Inner half of a robot finger, 60 a year. Origin on the inner pivot; z runs to the outer pivot at 50, y along the pivots, and +x is the gripping side.

Both neighbours are forks, 18.8 mm between cheeks. The cheeks' ends are rounded to a radius of 11 mm about the pivots, and anything wider than the gap must stay beyond that.

Inner pivot: a pair of bevel gears needs the space between y = ±6.6. The wheel's 12 mm square hub, corner radius 3, drives the link from y = 6.6 to 9.1. Opposite sits a flanged bearing, 4 x 9 x 2.5, flange 10.3 x 0.6.

Outer pivot: a 20 mm reducer enters from y = 9.1, with a lug screwed down by one M1.6 at z = 36.8. The same bearing lies opposite. A gear case fills y = -6.5 to 0.2 between them.

A motor, 12 mm across and 26 long, lies along z at y = -3.6 with its face at z = 38.8, pressed forward by a rubber block 4.4 mm long. A pad is glued at x = 7.6; a shell screws on behind.

Peak torque is 2 N m at the inner pivot, 1 at the outer.

The link is a motor housing with a joint at each end. I mill it from a 7075-T6 block in four set-ups, because the ears and threads are small.

The body is 15.2 mm deep and 21.4 mm wide. The motor lies in a pocket open to -y, 12.03 mm wide, so it goes in from the side together with its pinion. That leaves 1.6 mm walls beside it and a solid 8.3 mm behind it, which carries the bending.

The ears end at y = ±9.1, 0.3 mm clear of each cheek. Each thin ear is 2.5 mm, the bearing's own width. All the inner torque enters through the ear with the square hole: 2 N m on a section 2.5 x 15.2 mm gives about 21 MPa.

At the outer end the reducer has a through bore with a slot for its lug. Two M2 set screws from behind stop the motor from turning, and two M1.6 threads beside them hold the shell.

The model, in FreeCAD:

```python
"""Finger link."""

import math

import FreeCAD as App
import Part
from FreeCAD import Vector

PITCH = {1.6: 0.35}
LEAD_IN = 0.5
GLUE_GAP = 0.03
K7 = -0.005
BEARINGS = {"LF940": (4, 9, 2.5, 0.7)}  # bore, outside, width, grams
PHALANX_L = 50
KNUCKLE_R = 11
LINK_EAR = (6.6, 9.1)
LINK_HALF = 10.7
LINK_R = 7.6
LINK_START = 11.6
EAR_R, WHEEL_HUB, BEARING_FLANGE = 9.5, (12, 3), (10.3, 0.6)  # the inner bend's wheel drives the link by its square hub
LINK_SCREWS, LINK_GRUBS, LINK_LEDGE, LINK_BOSS = [(6, z) for z in (16, 31)], [(-6, z) for z in (16, 31)], -5.6, 4.6
SLOT_R = 2.5
TIP_MOTOR = dict(d=12, y=-3.6, face=11.2, pocket=(8.4, 39.6), tongue=(3, 43.4))
TIP_GEAR = dict(d=20, lug=13.2, lug_half=2.5, lug_y=7.6)
GEAR_CASE = dict(rim=0.3)


def spot(axis, at, h):
    return Vector(*{"x": (h, *at), "y": (at[0], h, at[1]), "z": (*at, h)}[axis])


def on(axis, h):
    turn = {
        "x": App.Rotation(Vector(1, 1, 1), 120),
        "y": App.Rotation(Vector(1, 0, 0), 90),
        "z": App.Rotation(),
    }[axis]
    return App.Placement(spot(axis, (0, 0), h), turn)


def outline(arcs):
    """A face bounded by three-point arcs, with lines between those that don't meet."""
    edges = []
    for arc, after in zip(arcs, arcs[1:] + arcs[:1]):
        edges.append(Part.Arc(*arc).toShape())
        if (arc[-1] - after[0]).Length > 1e-6:
            edges.append(Part.LineSegment(arc[-1], after[0]).toShape())
    return Part.Face(Part.Wire(edges))


def rect(u0, u1, v0, v1, r):
    k = r * (1 - math.sqrt(0.5))
    return outline([
        [Vector(u0, v0 + r), Vector(u0 + k, v0 + k), Vector(u0 + r, v0)],
        [Vector(u1 - r, v0), Vector(u1 - k, v0 + k), Vector(u1, v0 + r)],
        [Vector(u1, v1 - r), Vector(u1 - k, v1 - k), Vector(u1 - r, v1)],
        [Vector(u0 + r, v1), Vector(u0 + k, v1 - k), Vector(u0, v1 - r)],
    ])


def square(size, r):
    return rect(-size / 2, size / 2, -size / 2, size / 2, r)


def prism(face, axis, a, b):
    face.Placement = on(axis, a)
    return face.extrude(spot(axis, (0, 0), b - a))


def drill(d, axis, a, b, places):
    way = spot(axis, (0, 0), b - a)
    return [Part.makeCylinder(d / 2, abs(b - a), spot(axis, p, a), way) for p in places]


def cone(d0, d1, axis, a, b, places):
    way = spot(axis, (0, 0), b - a)
    return [Part.makeCone(d0 / 2, d1 / 2, abs(b - a), spot(axis, p, a), way) for p in places]


def seat(d, axis, mouth, floor, places):
    """A bore with a lead-in at its mouth."""
    lead = math.copysign(LEAD_IN, floor - mouth)
    return drill(d, axis, mouth, floor, places) + cone(d + 2 * LEAD_IN, d, axis, mouth, mouth + lead, places)


def tap(m, axis, face, end, places):
    """A blind thread from face to end, over its tapping drill's hole."""
    way, core = math.copysign(1, end - face), round(m - PITCH[m], 2)
    floor = end + way * 3 * PITCH[m]
    return (
        drill(m, axis, face, end, places)
        + drill(core, axis, end, floor, places)
        + cone(core, 0, axis, floor, floor + way * 0.18 * core, places)
    )


def link_bend(radius, z, way, r=3):
    """The fillet between a round end and the bar's right side, from the round to the bar."""
    x = LINK_R + r
    centre = Vector(x, z + way * math.sqrt((radius + r) ** 2 - x ** 2))
    to_round = (Vector(0, z) - centre).normalize()
    to_middle = (to_round + Vector(-1, 0)).normalize()
    return [centre + to_round * r, centre + to_middle * r, Vector(LINK_R, centre.y)]


def link_outline():
    """The link from the side: a bar between the inner ears and the outer knuckle's barrel."""
    low, high = link_bend(EAR_R, 0, 1), link_bend(KNUCKLE_R, PHALANX_L, -1)
    left_low, left_high = [[Vector(-p.x, p.y) for p in bend] for bend in (low, high)]
    return outline([
        [left_low[0], Vector(0, -EAR_R), low[0]],
        low,
        high[::-1],
        [high[0], Vector(0, PHALANX_L + KNUCKLE_R), left_high[0]],
        left_high,
        left_low[::-1],
    ])


def tip_motor_pocket():
    half = (TIP_MOTOR["d"] + GLUE_GAP) / 2
    return rect(-half, half, *TIP_MOTOR["pocket"], 2.4)


def tip_pinion_way():
    """A notch in the ear, which the pinion passes as its motor goes in."""
    half, end = TIP_MOTOR["tongue"]
    return rect(-half, half, TIP_MOTOR["pocket"][1] - 5, end, 2.4)


def tip_lug():
    half = TIP_GEAR["lug_half"]
    return rect(-half, half, PHALANX_L - TIP_GEAR["lug"] - half, PHALANX_L - TIP_GEAR["d"] / 2 + 3.5, half - 0.1)


def flanged_seat(axis, face, places):
    """For a bearing LF940, whose flange lies flush in the face."""
    (_, outside, width, _), (flange, t), way = BEARINGS["LF940"], BEARING_FLANGE, -math.copysign(1, face)
    return (
        drill(outside + K7, axis, face, face + way * width, places)
        + drill(flange + 0.2, axis, face, face + way * t, places)
    )


def make_finger_link():
    """The inner pivot is at the origin."""
    r, end, knuckle = KNUCKLE_R, PHALANX_L - LINK_START, (0, PHALANX_L)
    link = prism(link_outline(), "y", -LINK_EAR[1], LINK_EAR[1])
    bar = Part.makeBox(2 * LINK_R, 2 * LINK_HALF, end - LINK_START, Vector(-LINK_R, -LINK_HALF, LINK_START))
    link = link.fuse(bar).removeSplitter()

    cuts = [
        prism(rect(-LINK_EAR[0], LINK_EAR[0], -2 * r, LINK_START, SLOT_R), "x", -r, r),
        prism(rect(-LINK_EAR[0], GEAR_CASE["rim"], PHALANX_L - TIP_MOTOR["face"] - SLOT_R, PHALANX_L + 2 * r, SLOT_R), "x", -r, r),
        prism(tip_motor_pocket(), "y", -LINK_HALF, TIP_MOTOR["y"] + TIP_MOTOR["d"] / 2),
        prism(tip_pinion_way(), "y", -LINK_HALF, -LINK_EAR[0]),
        prism(square(*WHEEL_HUB), "y", *LINK_EAR),
    ]
    cuts += flanged_seat("y", -LINK_EAR[1], [(0, 0), knuckle])
    cuts += seat(TIP_GEAR["d"] + 0.02, "y", LINK_EAR[1], GEAR_CASE["rim"], [knuckle])
    cuts.append(prism(tip_lug(), "y", LINK_HALF, TIP_GEAR["lug_y"]))
    cuts += tap(1.6, "y", TIP_GEAR["lug_y"], TIP_GEAR["lug_y"] - 3.2, [(0, PHALANX_L - TIP_GEAR["lug"])])
    cuts += drill(LINK_BOSS + 0.3, "x", -LINK_R, LINK_LEDGE, LINK_SCREWS)
    cuts += tap(1.6, "x", LINK_LEDGE, LINK_LEDGE + 4.2, LINK_SCREWS)
    cuts += drill(2, "x", -LINK_R, 0, LINK_GRUBS)
    for tool in cuts:
        link = link.cut(tool)
    return link.removeSplitter()


result = make_finger_link()
Part.show(result)
```
